- Hand lever that lowers the load of a 32 kN hoist by easing two rope grips in turn. Datum: lowest pin, y along the lever.
- Pins: 13.9 mm at y = 0 and at y = 29. Each takes about 22 kN across the lever.
- Between them a 5.9 mm pin takes a release push of 250 N through two links, one on each side. The links' eyes have a 6.5 mm radius. They run toward the load and must pass under the top pin.
- The foot dips between steel cheeks 11.6 mm apart, its edges as far up as y = 25. A jaw lies between the cheeks; with the grip fully open, the jaw's saddle leaves a radius of 13 mm round the lowest pin.
- A tube goes over the free end: its socket is 100 mm deep and takes a 22 × 13 mm section, with a catch that locks behind a 2 mm pip on the narrow edge, 75 mm from the tip. The hand pushes 500 N, either way, 1,200 mm beyond the socket's mouth.
- Tip no more than 220 mm from the lowest pin.
- Outdoors; 1,200 a year.

The tube's mouth is where the lever is weakest: 500 N × 1,200 mm = 600 N·m on a 22 × 13 mm stub. With the recesses in its faces that gives about 680 MPa, reversing, so I take 42CrMo4, hardened and tempered to a yield point of at least 900 MPa. A full push then does not bend it, but 680 MPa reversing is above its fatigue limit, roughly 400 MPa as cast. The stub therefore has a limited life at full push, and must be checked for cracks at the tube's mouth whenever the hoist is inspected. Investment casting forms the stub, recesses and pip in one go, and the three pin holes are reamed. Bare, the steel would rust outdoors, so the lever gets a zinc flake coating, which brings no hydrogen into the hardened steel.

The pip is cast on, with a 2.5 mm root radius. A hole for a catch in that edge would cut the most stressed fibre. The stub meets the 31 mm wide body through 8 mm radii.

The foot is thinned to 11 mm to enter between the cheeks. Round the top pin a boss keeps the full 13 mm for bearing.

The middle pin's hole stands 3 mm off the centre line, toward the load. On the line, the release links would strike the top pin.

The tip is 200 mm from the lowest pin. A 13 mm hole also passes through the stub's wide faces.

The part in FreeCAD (millimetres):

```python
"""Reverse lever."""

import FreeCAD as App
import Part
from FreeCAD import Vector
from math import asin, atan2, cos, radians, sin, tan

DRAFT = 20
UPPER_JAW_HALF = 5.5
PIN_D = 14
STUB_W, STUB_T, STUB_LENGTH, STUB_R, NECK_R = 22, 13, 100, 2, 8
STUB_HOLE_D, STUB_HOLE, PIP_AT = 13, 64.5, 75  # places from the tip
PIP_R, PIP_HEIGHT, PIP_ROOT_R = 2.5, 2, 2.5
FOOT_R, FOOT_END, FOOT_TAPER = 12, 27, 38  # the foot moves between the cheeks, in the jaw's saddle
REVERSE_PITCH = 14.5
REVERSE_TIP = 200
REVERSE_W = 31
RECESSES, RECESS_W, RECESS_DEPTH = [(52, 125), (146, 187)], 14, 4
LINK_PIN_ASIDE, REVERSE_BOSS_R = 3, 10  # the middle pin stands toward the load, so that the push links pass under the top pin
REVERSE_PLACES = [(0, 0), (LINK_PIN_ASIDE, REVERSE_PITCH), (0, 2 * REVERSE_PITCH)]
LINK_PIN_D = 6

ORIGIN, Z_AXIS = Vector(0, 0, 0), Vector(0, 0, 1)


def belt(*discs):
    """The outline of a belt laid anticlockwise round (centre, radius) discs; a negative radius is a hollow corner."""
    discs, outs = [(Vector(*c, 0), r) for c, r in discs], []
    for (a, ra), (b, rb) in zip(discs, discs[1:] + discs[:1]):
        way = atan2(b.y - a.y, b.x - a.x) + asin((ra - rb) / (b - a).Length)
        outs.append(Vector(sin(way), -cos(way), 0))
    start = discs[0][0] + outs[0] * discs[0][1]
    edges = []
    for (c, r), before, after in zip(discs[1:] + discs[:1], outs, outs[1:] + outs[:1]):
        p, middle, end = c + before * r, c + (before + after).normalize() * r, c + after * r
        edges.append(Part.LineSegment(start, p).toShape())
        edges.append(Part.Arc(p, middle, end).toShape())
        start = end
    return Part.Wire(edges)


REVERSE_HOLES = list(zip(REVERSE_PLACES, (PIN_D, LINK_PIN_D, PIN_D)))


def reverse_casting():
    """y runs along it from the lowest pin, x toward the load; its foot stands between the steel cheeks."""
    shoulder, wide, slim = REVERSE_TIP - STUB_LENGTH, REVERSE_W / 2, STUB_W / 2
    side = [((wide - 3, shoulder - 9), 3), ((slim + NECK_R, shoulder), -NECK_R), ((slim - 3, REVERSE_TIP - 3), 3)]
    side = [((wide - 14, FOOT_TAPER), 14), *side]
    outline = belt(((0, 0), FOOT_R), *side, *[((-x, y), r) for (x, y), r in reversed(side)])
    outline.translate(Vector(0, 0, -STUB_T / 2))
    lever = Part.Face(outline).extrude(Vector(0, 0, STUB_T))
    flats = [f for f in lever.Faces if abs(f.CenterOfMass.z) > STUB_T / 2 - 0.01]
    lever = lever.makeFillet(STUB_R, [e for f in flats for e in f.Edges])

    # A dome that is cast on the stub's edge, on the parting line
    pip_y = REVERSE_TIP - PIP_AT
    pip = Part.makeSphere(PIP_R, Vector(PIP_R - PIP_HEIGHT - slim, pip_y, 0))
    lever = lever.fuse(pip).removeSplitter()
    pip_root = Vector(-slim, pip_y, 0)
    lever = lever.makeFillet(
        PIP_ROOT_R, [e for e in lever.Edges if e.CenterOfMass.distanceToPoint(pip_root) < 0.4]
    )

    # thins the foot
    thinning = Part.Face(Part.makePolygon([
        Vector(-wide, -FOOT_R - 1, UPPER_JAW_HALF),
        Vector(-wide, FOOT_END, UPPER_JAW_HALF),
        Vector(-wide, FOOT_END + 5, STUB_T / 2 + 0.5),
        Vector(-wide, -FOOT_R - 1, STUB_T / 2 + 0.5),
        Vector(-wide, -FOOT_R - 1, UPPER_JAW_HALF),
    ])).extrude(Vector(2 * wide, 0, 0))
    lever = lever.cut(thinning).cut(thinning.mirror(ORIGIN, Z_AXIS))

    # The top pin's boss keeps the full thickness
    boss_height = STUB_T / 2 - UPPER_JAW_HALF
    boss = Part.makeCone(
        REVERSE_BOSS_R, REVERSE_BOSS_R - boss_height, boss_height, Vector(*REVERSE_PLACES[2], UPPER_JAW_HALF)
    )
    lever = lever.fuse(boss).fuse(boss.mirror(ORIGIN, Z_AXIS)).removeSplitter()

    mouth_r = RECESS_W / 2
    floor_r = mouth_r - RECESS_DEPTH * tan(radians(DRAFT))
    mouth_z, floor_z = -STUB_T / 2, -STUB_T / 2 + RECESS_DEPTH
    for a, b in RECESSES:
        middle = Part.Face(Part.makePolygon([
            Vector(-mouth_r, a + mouth_r, mouth_z),
            Vector(mouth_r, a + mouth_r, mouth_z),
            Vector(floor_r, a + mouth_r, floor_z),
            Vector(-floor_r, a + mouth_r, floor_z),
            Vector(-mouth_r, a + mouth_r, mouth_z),
        ])).extrude(Vector(0, b - a - RECESS_W, 0))
        end = Part.makeCone(mouth_r, floor_r, RECESS_DEPTH, Vector(0, b - mouth_r, mouth_z), Z_AXIS, 180)
        other_end = end.rotated(Vector(0, (a + b) / 2, 0), Z_AXIS, 180)
        recess = middle.multiFuse([end, other_end]).removeSplitter()
        floor = max(recess.Faces, key=lambda f: f.CenterOfMass.z)
        recess = recess.makeFillet(2, floor.Edges)
        lever = lever.cut(recess).cut(recess.mirror(ORIGIN, Z_AXIS))

    stub_hole = Part.makeCylinder(STUB_HOLE_D / 2, 2 * STUB_T, Vector(0, REVERSE_TIP - STUB_HOLE, -STUB_T))
    return lever.cut(stub_hole)


piece = reverse_casting()
for place, d in REVERSE_HOLES:
    piece = piece.cut(Part.makeCylinder(d / 2, 2 * STUB_T, Vector(*place, -STUB_T)))

result = piece.removeSplitter()
Part.show(result)
```
